Driven along an M3 x 0.5 screw, this cross piece swings a landing gear leg and then locks it. All sizes are from the point where it crosses the screw's axis. Two fork cheeks, from 2 to 6.5 mm out on each side, hold it in a slot 5.1 mm wide, and at the ends of travel rest on it 2.45 mm above the axis. Guide slots in a nylon case, 5.08 mm high, run from 7 to 9.2 mm out on each side; they must carry the landing load of 786 N and keep the piece from turning. The screw pushes with 32 N, 80 N at stall. At each end of travel it must press a switch whose 1.6 mm domed plunger trips with the dome's centre 2.1 mm ahead of the axis and 2.92 mm below. It runs greased, in some dust; 20,000 a year.

Brass runs well on a steel screw and cuts quickly. I turn it from 5 mm square bar: the ends keep the bar's flats, which slide in the 5.08 mm slots and stop it from turning.

- **Necks:** 4.9 mm round, to touch the fork's flats at 2.45 mm. With 393 N a side and 3.8 mm between fork and slot forces, they bend at 393 x 3.8 / 11.55 = 129 MPa.
- **Middle:** a barrel 3.6 mm wide that fits between the cheeks. The M3 thread crosses it over the bar's 5 mm, ten turns.
- **Switch contact:** the barrel is turned to 5.6 mm, which rounds the bar's corners. The plunger's centre is 3.6 mm from the axis at the trip point, and 2.8 + 0.8 makes just that.
- **Length:** 18.2 mm, 0.1 mm short of each slot's bottom, with chamfered ends for entry.

The model, in build123d:

```python
"""Follower."""

from build123d import *

FOLLOWER_BAR, FOLLOWER_L, FOLLOWER_PIN = 5, 18.2, 4.9
BARREL_D, BARREL_W = 5.6, 3.6  # the nut, which also presses the switches
SHOE_D, SHOE_X, SHOE_LEAD = 6.2, 6.7, 0.2  # the ends keep the bar's flats, and lie on them in the slots
THREAD_D = 3


def turned(*points):
    """A solid of revolution about Z from an outline of (radius, z)."""
    with BuildPart(mode=Mode.PRIVATE) as part:
        with BuildSketch(Plane.XZ):
            with BuildLine():
                Polyline(*points, close=True)
            make_face()
        revolve(axis=Axis.Z)
    return part.part


def follower_outline():
    """(radius, z) from the middle to one end, as turned on the square bar."""
    pin, barrel, shoe, end, tip = FOLLOWER_PIN / 2, BARREL_D / 2, SHOE_D / 2, FOLLOWER_L / 2, FOLLOWER_BAR / 2 - SHOE_LEAD
    return [(barrel, BARREL_W / 2), (pin, BARREL_W / 2), (pin, SHOE_X), (shoe, SHOE_X), (shoe, end - shoe + tip), (tip, end), (0, end)]


half = follower_outline()
with BuildPart() as follower:
    Box(FOLLOWER_BAR, FOLLOWER_BAR, FOLLOWER_L)
    add(turned(*[(r, -z) for r, z in reversed(half)], *half), mode=Mode.INTERSECT)
    Cylinder(THREAD_D / 2, 2 * BARREL_D, rotation=(90, 0, 0), mode=Mode.SUBTRACT)

result = follower.part
```
